**Purpose:** a hand-worked latch on the rear wall of a pool robot. It pulls the lid down on a sponge seal and stays shut by itself.

**Datum:** pin axis along x; y along the shut latch, which leans 17° forward; z outward.

- Hinge: two lugs, each 4.2 mm wide, at x ±10, bored 3.2 mm for a 3 × 32 mm knurled pin that turns with the latch.
- Lid's catch: a nose 36 mm wide with its crest at about y 34, z 7. On its outer side a ramp falls 2.7 over 3.2 mm with the robot level, which is 3.5 mm in y over 2.3 mm in z.
- The recess round it is 112 mm wide.
- Swing: 116°.
- Pull: the seal lifts the lid with 40 N, of which the latch holds 30 N. The seal's give is the only spring meant for the latch. The shut lid stands on a rest on the shell, 0.5 mm high, so that the pump's suction can't draw the catch from under the hook.
- A wet thumb must find it and pull it open.
- Sun and chlorinated water.

20,000 a year.

The hook has to ride up the catch's ramp and snap over its crest while the seal gives way. I place its face at the crest's highest reach, so that the latch rests about 0.5 mm over centre and the 30 N pull keeps it shut. The seal can't give all of that 0.5 mm, though: the pin's play and the hook's draft let the lid sink only about 0.15 mm before it stands on its rest. Something must bend by the other 0.33 mm. A stiff hook would leave that to the latch's face and the lid's tail, and neither is made as a spring. A lower rest is no way out, as whatever more the lid can sink, the hook loses under suction. So the hook is a second spring, beside the seal's give that the brief counts on: it is 1.2 mm thick at its root and has no ribs behind it. It stands free for 7.7 mm, so 0.33 mm strains it by 1.5 × 1.2 × 0.33 / 7.7² = 1.0%, where ASA bears about 1.1% time and again, and takes about 40 N. The hook is 56 mm wide against a 36 mm catch. Its lead-in is shallow enough to leave 0.5 mm at the tip, which rides the ramp, and its root has a 0.6 mm radius on the side that the catch stretches.

ASA takes the sun and has enough stiffness for this load. The latch is an injection-moulded dish 77 mm wide with a 2.4 mm wall, and its face rounds over into the rim for the fingers. A raised arrow shows where to pull.

Four cheeks, 2.6 mm thick, stand either side of the lugs. They are bored 2.97 mm to grip the knurled pin. Windows in the foot let the lugs through as the latch swings. The cross bores need a pin on a slide for each pair of cheeks; everything else draws in two plates.

The model, in CadQuery:

```python
"""Latch. Built with its pin along x, its length along y and its face toward +z. Its hook springs 0.5 over centre, and lies on the crest of the lid's catch."""

import math
import cadquery as cq

DRAFT = 0.6  # degrees
PIN_PRESS = 0.03
LID_NOTCH, LID_NOTCH_Y = [(37, 150, 0), (36, 190, 8)], 143.5
CATCH_W, CATCH_Y, CATCH_Z, CATCH_RAMP = 36, 153.5, 195, (3.2, 2.7)  # the ramp's length and rise
LATCH_Y, LATCH_Z, LATCH_LEAN = 157, 160, 17
LATCH_W, LATCH_L, LATCH_RIM, LATCH_FACE = 77, 48, 3, 12
LUG_X = 10
LATCH = cq.Location((0, LATCH_Y, LATCH_Z), (1, 0, 0), LATCH_LEAN - 90) * cq.Location((0, 0, 0), (0, 0, 1), 180)


def taper(height, draft=DRAFT):
    return abs(height) * math.tan(math.radians(draft))


def slab(x0, x1, y0, y1, start, end, draft=DRAFT):
    """A rectangular prism from height start to end; it narrows toward end by the draft."""
    inset = taper(end - start, draft)
    return (
        cq.Workplane("XY", origin=((x0 + x1) / 2, (y0 + y1) / 2, start))
        .rect(x1 - x0, y1 - y0)
        .workplane(offset=end - start)
        .rect(x1 - x0 - 2 * inset, y1 - y0 - 2 * inset)
        .loft(ruled=True)
    )


def along_x(points, width):
    """A prism over points (y, z), centred on x = 0."""
    return cq.Workplane("YZ", origin=(-width / 2, 0, 0)).polyline(points).close().extrude(width)


def lid_catch():
    """The nose over the recess, in the robot's frame: y rearward, z up. The latch rides up its ramp, draws the lid down on its seal, and snaps over the crest."""
    top, root, tip, foot, hollow = LID_NOTCH[1][1], LID_NOTCH_Y + 0.5, CATCH_Y + CATCH_RAMP[0], CATCH_Z - CATCH_RAMP[1], CATCH_Z - 3.5
    nose = [(root, top - 1), (root + 4, top - 1), (tip, top + 0.6), (tip, foot), (CATCH_Y, CATCH_Z), (root + 2.5, hollow), (root, hollow)]
    return along_x(nose, CATCH_W).edges("|X and >Y").fillet(0.4).edges("|X and >Z").fillet(1.5)


def latch_outline(inset):
    return (
        cq.Sketch()
        .rect(LATCH_W - 2 * inset, LATCH_L + 3 - 2 * inset)
        .vertices("<Y")
        .fillet(9 - inset)
        .reset()
        .vertices(">Y")
        .fillet(13 - inset)
        .reset()
    )


def latch_body(depth=0.0):
    """The latch's dished form, depth under its face: a rim that rounds over into the face."""
    height = LATCH_FACE - LATCH_RIM
    upper = latch_outline(depth + taper(height, 2)).moved(cq.Location((0, 0, height)))
    return (
        cq.Workplane("XY", origin=(0, (LATCH_L - 3) / 2, LATCH_RIM - depth))
        .placeSketch(latch_outline(depth), upper)
        .loft(ruled=True)
        .faces(">Z")
        .edges()
        .fillet(6.5 - depth)
    )


def latch_slot():
    """Across the latch's foot, through its face alone."""
    return slab(-16, 16, 0.6, 3, LATCH_RIM + 1, LATCH_FACE + 1, -1).cut(latch_body(2.5))


def latch_pin_hole():
    return cq.Workplane("YZ", origin=(-LATCH_W, 0, 0)).circle((3 - PIN_PRESS) / 2).extrude(2 * LATCH_W)


reach, back = lid_catch().val().moved(LATCH.inverse).BoundingBox().ymax, LATCH_FACE - 1.5
latch = latch_body().cut(latch_body(2.4))

cheek = (
    along_x([(-3.4, -3.4), (3.4, -3.4), (8, back), (-2.6, back)], 40)
    .edges("|X and <Z")
    .fillet(3)
    .intersect(latch_body(1).union(slab(-20, 20, -9, 9, -5, LATCH_RIM, 0)))
)
for x in (-LUG_X - 4.8, -LUG_X + 4.8, LUG_X - 4.8, LUG_X + 4.8):
    latch = latch.union(slab(x - 1.3, x + 1.3, -9, 9, back, -4).intersect(cheek))

# the hook, thin enough to spring, with its lead-in
lead_in = along_x([(reach - 0.2, 2.7), (reach + 0.7, 0.2), (reach - 0.2, 0.2)], 58)
latch = latch.union(slab(-28, 28, reach, reach + 1.2, back, 0.5).cut(lead_in))

# the radius at the hook's root, on the side that is stretched
root = [(reach + 0.5, back), (reach - 1, back), (reach - 1, back - 0.87), (reach + 0.04, back - 0.87), (reach + 0.04, back - 1.7), (reach + 0.5, back - 1.7)]
latch = latch.union(
    along_x(root, 55)
    .edges(cq.selectors.NearestToPointSelector((0, reach + 0.04, back - 0.87)))
    .fillet(0.6)
)

# windows for the lugs
for x in (-LUG_X, LUG_X):
    latch = latch.cut(slab(x - 3.4, x + 3.4, -8, 3.6, -4, LATCH_FACE + 1))
latch = latch.cut(latch_slot()).cut(latch_pin_hole())

# the raised arrow that the thumb pulls on
arrow = (
    cq.Workplane("XY", origin=(0, 0, LATCH_FACE))
    .polyline([(0, 19), (11, 26), (5, 26), (5, 28), (-5, 28), (-5, 26), (-11, 26)])
    .close()
    .moveTo(0, 30.5)
    .rect(17, 2)
    .extrude(0.4)
)

result = latch.union(arrow)
```
